A battery pack of 3.5 kg lies on the floor of a small robot's hull. Design the tray under it, which must keep the pack from moving sideways. Shocks push the pack with up to 100 N.

Datum: the middle of the hull's floor, x across, y along.

- Pack: 140.6 wide, 181 long, on a foam pad 82 x 156 that is bonded to the tray. Four lugs stick out to x ±78, starting 33 above the floor.
- Floor threads: M5 at (±28,±94).
- A separate strap holds the pack down and at both ends. Its 2 mm feet lie on the tray and share those screws.
- Neighbours on the floor: a contactor from x 75 outward, and posts 6.5 across at (±55,±105).

It stays dry. 25 a year, with the pack lifted in and out from above.

The strap already holds the pack's ends and top, so the tray needs only a floor and two sides. That is one laser-cut blank with two bends, in 2 mm 5052, which bends without cracking at a 2 mm inside radius.

The sides stand 141.2 apart, which leaves 0.3 on each side of the pack. Outside, the tray is 145.2 wide and clears the contactor by 2.4. The sides are 22 high and end 11 below the pack's lugs, so the pack drops straight in. With all 100 N at the top of one side, the bend sees 100 x 20 = 2,000 N mm; over 202 mm of length that is 15 MPa.

The length is 202, enough for the strap's feet and just short of the posts. Four 5.5 holes at (±28,±94) let the M5 screws clamp foot and tray together. Both ends stay open for the strap.

The model, in build123d:

```python
"""Battery tray."""

from build123d import *

SIDES = (-1, 1)
CLEAR = {2: 2.4, 2.5: 2.9, 3: 3.4, 4: 4.5, 5: 5.5, 6: 6.6}
PRINT_PLAY = 0.3
PACK_W = 137
CASE_T = 1.5
SHEET_T = 2
BEND_R = 2
TRAY_L = 202
TRAY_H = 22
STRAP_SCREWS = [(s * 28, e * 94) for s in SIDES for e in SIDES]


def layer(shape, start, end, mode=Mode.ADD, plane=Plane.XY):
    extrude(plane.offset(start) * shape, amount=end - start, dir=plane.z_dir, mode=mode)


CASE_X = PACK_W / 2 + PRINT_PLAY + CASE_T


def bent(middle, thickness=SHEET_T, radius=BEND_R):
    """The section of a bent sheet, from the corners of its middle line."""
    with BuildSketch() as section:
        with BuildLine():
            FilletPolyline(*middle, radius=radius + thickness / 2)
        trace(line_width=thickness)
    return section.sketch


TRAY_X = CASE_X + PRINT_PLAY + SHEET_T / 2

with BuildPart() as tray:
    layer(bent([(-TRAY_X, TRAY_H), (-TRAY_X, SHEET_T / 2), (TRAY_X, SHEET_T / 2), (TRAY_X, TRAY_H)]), -TRAY_L / 2, TRAY_L / 2, plane=Plane.XZ)
    with Locations(*STRAP_SCREWS):
        Hole(CLEAR[5] / 2)

result = tray.part
```
